- Closes the open end of a robot's wrist housing, and comes off when the drive board behind it is changed.
- Datum: the housing's end face. The housing is 80 mm outside, with a 72.4 mm bore that is free for 12 mm. The bore's mouth is chamfered to 73.6 mm, over a depth of 1 mm, to lead an O-ring in.
- Three M3 set screws come in radially, 6.75 mm below that face, at 120°.
- A cable guide, 58 mm across, stands out of the bore. With the wires tied on it, it needs room up to 24 mm beyond the face.
- People touch the outside and may knock against it.
- Coolant mist: IP54, also after many openings.
- Needed: 300 a year.

A cap that is opened for service should come off without a glued seam to cut. This one plugs into the bore on a 10 mm spigot, 72.3 mm across. The housing's set screws enter a groove 3.5 mm wide, so the cap can go in at any angle.

A second groove, nearer the end face, holds an O-ring of 1.5 mm cord. It is 1.2 mm deep against the bore, which squeezes the ring by a fifth. The spigot keeps 2 mm of wall under both grooves.

The set screws enter further in than the O-ring, so only thread lock keeps mist out of their threads, and each opening breaks it. Before the cap goes back on, each screw must be taken out, cleaned and given fresh low-strength thread lock. Without that the joint is no longer IP54.

The cap is turned from 6061 bar, spigot and hollow first, and anodised. The hollow is 66 mm wide and reaches 25.5 mm beyond the housing's face, 1.5 mm more than the wires need. The crown over it is 2.5 mm thick.

Outside, the cap flares from 80 to 90 mm and ends in a rim of 9 mm radius, with no sharp edge for a hand to meet.

The part in CadQuery (millimetres):

```python
"""Wrist cap. A flared cap on a spigot, with a groove for its O-ring and, further in, one for its set screws, which thread lock seals."""

import math
import cadquery as cq

WRIST_D = 80
CORD = 1.5  # O-rings, squeezed by a fifth
CAP_SEAT = 72.4
CAP_SPIGOT_LONG = 10
CAP_BORE = 66
CAP_SCREW_Z = 6.75
CAP_SEAL_Z = 2.5
WRIST_CAP_LONG = 28
WRIST_CAP_FLARE = 90


def ring(bore, d, z0, z1):
    return cq.Workplane("XY", origin=(0, 0, z0)).circle(d / 2).circle(bore / 2).extrude(z1 - z0)


long = WRIST_CAP_LONG
r, crown, edge, seat = WRIST_D / 2, WRIST_CAP_FLARE / 2, 9, CAP_SEAT
lean = 2 * math.atan2(crown - r, long - edge)
flare = (long - edge) / math.sin(lean) - edge  # radius of the hollow flare below the rim

cap = (
    cq.Workplane("XZ")
    .lineTo(r, 0)
    .threePointArc(
        (r + flare * (1 - math.cos(lean / 2)), flare * math.sin(lean / 2)),
        (crown - edge + edge * math.cos(lean), long - edge - edge * math.sin(lean)),
    )
    .threePointArc((crown, long - edge), (crown - edge, long))
    .lineTo(0, long)
    .close()
    .revolve(360, (0, 0), (0, 1))
)

spigot = (
    cq.Workplane("XY")
    .circle((seat - 0.1) / 2)
    .extrude(-CAP_SPIGOT_LONG)
    .faces("<Z")
    .edges()
    .chamfer(0.5)
)
cap = cap.union(spigot)

for z, wide in ((CAP_SCREW_Z, 3.5), (CAP_SEAL_Z, 2)):
    cap = cap.cut(ring(seat - 1.6 * CORD, seat, -z - wide / 2, -z + wide / 2))

bore = (
    cq.Workplane("XY", origin=(0, 0, -CAP_SPIGOT_LONG))
    .circle(CAP_BORE / 2)
    .extrude(CAP_SPIGOT_LONG + long - 2.5)
)

result = cap.cut(bore)
```
